- Crosspiece at the top and bottom of a cabinet door. It ties the two stiles together and finishes the end of the perforated sheet between them.
- Datum: rear edge of the stiles' facing walls.
- Stiles: 1926 mm high, walls 426 mm apart. The walls reach 23.5 mm forward, then slope away.
- Sheet: 1880 mm long, centred in the height, its front face 19 mm forward. It should look recessed.
- An adhesive badge, 80 mm wide and 30 mm high, needs a flat face on the upper rail. Its top edge is level with the door's.
- Data cables rise behind the lower rail, from 0.5 mm behind the datum.
- Load: the door weighs about 12 kg (estimate) and hangs from one stile, so about 59 N of it must cross to that side.
- Indoors, 0 to 40 °C, up to 95% humidity; seen from the front.
- Two a door: 2,000 a year.

Stiles and sheet leave a space 426 mm long and 23 mm high at each end of the door. A flat strip would fill it, but would give the stiles little to be welded to. I make a channel, open to the rear, with flanges that run back 22 mm along the stiles' walls.

Its face then stands 3 mm ahead of the sheet, which gives the recess and a flat seat for the badge. The badge is 7 mm higher than the rail and hangs over the sheet by that much; the flat between the bends, 18 mm high, is enough to glue it to. The flanges end level with the stiles' walls, so the lower rail stays clear of the data cables.

If the two rails had to carry the free side without the sheet's help, each would take 29 N and bend with 29 × 213 = 6,200 N·mm at its ends. The channel's section modulus is about 620 mm³, so that is 10 MPa, and 1.2 mm of DC01 is ample.

It is laser cut and folded, welded in, and powder coated with the whole door.

The part in build123d (millimetres):

```python
"""Door rail. The origin is the middle of its front face, with y to the rear and z up; the brief's datum lies at y = 22.

STILE_WALL and RAIL_Y are counted from the middle of the cabinet.
"""

from build123d import *

SKIN_T = 1.2
STILE_IN = 213
STILE_WALL = -411
RAIL_Y, RAIL_H = -433, 23


def strip(plane, line, t, radii=None, r=None):
    """Section of bent sheet. The metal lies left of the line; inside radii are radii[number of the corner], or r, or t."""
    face = [Vector(*p) for p in line]
    lefts = [Vector(a.Y - b.Y, b.X - a.X).normalized() for a, b in zip(face, face[1:])]
    pairs = list(zip([lefts[0], *lefts], [*lefts, lefts[-1]]))
    back = [p + (a + b) * (t / (1 + a.dot(b))) for p, (a, b) in zip(face, pairs)]
    with BuildSketch(plane) as sketch:
        Polygon(*[(p.X, p.Y) for p in face + back[::-1]], align=None)
        for k in range(1, len(face) - 1):
            inside = (radii or {}).get(k, r or t)
            inner, outer = (back[k], face[k]) if pairs[k][0].cross(pairs[k][1]).Z > 0 else (face[k], back[k])
            fillet(sketch.vertices().sort_by_distance(inner)[0], inside)
            fillet(sketch.vertices().sort_by_distance(outer)[0], inside + t)
    return sketch.sketch


def channel(plane, w, h, t, r=None):
    return strip(plane, [(-w / 2, h), (-w / 2, 0), (w / 2, 0), (w / 2, h)], t, r=r)


with BuildPart() as part:
    extrude(channel(Plane((0, 0, 0), (0, 0, 1), (-1, 0, 0)), RAIL_H, STILE_WALL - RAIL_Y, SKIN_T), STILE_IN, both=True)

result = part.part
```
